Between a burette's handwheels and its piston rack, this piece halves the speed and turns the angle sensor's magnet. It runs on a fixed 4 mm axle between two cheeks, 23 mm left and 13 mm right of the rack's axis. A 17-tooth gear of module 0.7, lying 4.5 to 9.5 mm to the right with its centre 17.85 mm from the axle, brings up to 160 N mm; the rack, a 7.94 mm round bar with its pitch line 6.3 mm from the axle, takes up to 50 N and is sprung into mesh; a magnet ring with a 7.7 mm bore needs a stop 9 mm to the left, a plate stands 13.3 mm behind the axle, and 3,000 pieces a year work dry at 4 to 50 °C.

Half the speed needs 34 teeth on the driven side, and the 6.3 mm to the rack's pitch line gives a pinion of 18. Both are moulded in one piece with the magnet's spindle, so no joint between them can add play to the count.

The large gear reaches past the rack's front, so it lies beside the bar, 0.5 mm clear of it. Its 25.2 mm tip circle leaves 0.7 mm to the plate. The pinion is 7.5 mm wide and has no backlash allowance, because the rack is sprung into it. About 6.1 mm of tooth carry the 50 N: with a form factor of 0.3 that is 50 / (6.1 x 0.7 x 0.3) = 39 MPa.

PBT with 30% glass bears this and takes up little water, so the teeth keep their size. A recess leaves a 2 mm rim and a 2.4 mm web, which cool evenly.

The bore is reamed to 4.03 mm, and 35.5 mm of length leave 0.5 mm between the cheeks.

The part in build123d (millimetres):

```python
"""Compound gear, drawn along its axle: z = 0 is at the rack's axis, +z points right and +x toward the rack."""

from math import acos, atan2, cos, degrees, pi, radians, sin, sqrt, tan
from build123d import *

DRAFT = 0.8
CUT = Mode.SUBTRACT
RACK_D = 7.94
RACK_FLAT = 0.8
POD_Y = -17
MODULE = 0.7
DRIVE_TEETH = 17
GEAR_TEETH = 34
PINION_TEETH = 18
BACKLASH = 0.06
GEAR_FROM = 4.5
GEAR_W = 5
PINION_W = 7.5
HUB_D = 9.6
AXLE_D = 4
CHEEK_LEFT = -23
CHEEK_RIGHT = 13
AXLE_BORE = AXLE_D + 0.03
DISC_T = 4
DISC_X = -11
PITCH_LINE = MODULE + RACK_FLAT - RACK_D / 2
PINION_Y = PITCH_LINE - MODULE * PINION_TEETH / 2
PINION_Z = sqrt((MODULE * (DRIVE_TEETH + GEAR_TEETH) / 2) ** 2 - (PINION_Y - POD_Y) ** 2)
MESH = degrees(atan2(PINION_Z, PINION_Y - POD_Y))


def rod(d, start, end, draft=0.0):
    """A round post or bore from start to end, which widens by the draft."""
    way = Vector(end) - Vector(start)
    plane = Plane(start, z_dir=way)
    if draft:
        return Solid.make_cone(d / 2, d / 2 + way.length * tan(radians(draft)), way.length, plane)
    return Solid.make_cylinder(d / 2, way.length, plane)


def polar(r, angle):
    return r * cos(radians(angle)), r * sin(radians(angle))


def gear_outline(teeth, phase, plane, backlash=BACKLASH):
    """Involute teeth of 20 degrees; one points along phase."""
    pitch = MODULE * teeth / 2
    base, root, tip = pitch * cos(radians(20)), pitch - 1.25 * MODULE, pitch + MODULE
    involute = lambda r: tan(acos(base / r)) - acos(base / r)
    half = lambda r: degrees((pi * MODULE / 2 - backlash) / (2 * pitch) + involute(pitch) - involute(max(r, base)))
    with BuildSketch(plane) as gear:
        with BuildSketch(mode=Mode.PRIVATE) as tooth:
            with BuildLine():
                flank = ThreePointArc(*[polar(r, half(r)) for r in (base, pitch, tip)])
                Polyline(flank @ 0, polar(root - 0.3, half(base)), (root - 0.3, 0))
                Line(flank @ 1, (tip, 0))
                mirror(about=Plane.XZ)
            make_face()
        Circle(root)
        with PolarLocations(0, teeth, phase):
            add(tooth.sketch)
    return gear.sketch


ends, top = (CHEEK_LEFT + 0.25, CHEEK_RIGHT - 0.25), GEAR_FROM + GEAR_W
with BuildPart() as gear:
    extrude(gear_outline(GEAR_TEETH, MESH + 180, Plane.XY.offset(GEAR_FROM)), GEAR_W, dir=(0, 0, 1))
    add(rod(18, (0, 0, GEAR_FROM + 2.4), (0, 0, top), 2), mode=CUT)
    extrude(gear_outline(PINION_TEETH, 0, Plane.XY.offset(GEAR_FROM), backlash=0), PINION_W, dir=(0, 0, -1))
    add([rod(7.2, (0, 0, z), (0, 0, 0), DRAFT) for z in ends])
    add(rod(HUB_D, (0, 0, DISC_X + DISC_T / 2), (0, 0, 0), DRAFT))  # shoulder for the encoder disc
    add(rod(AXLE_BORE, *[(0, 0, z) for z in ends]), mode=CUT)

result = gear.part
```
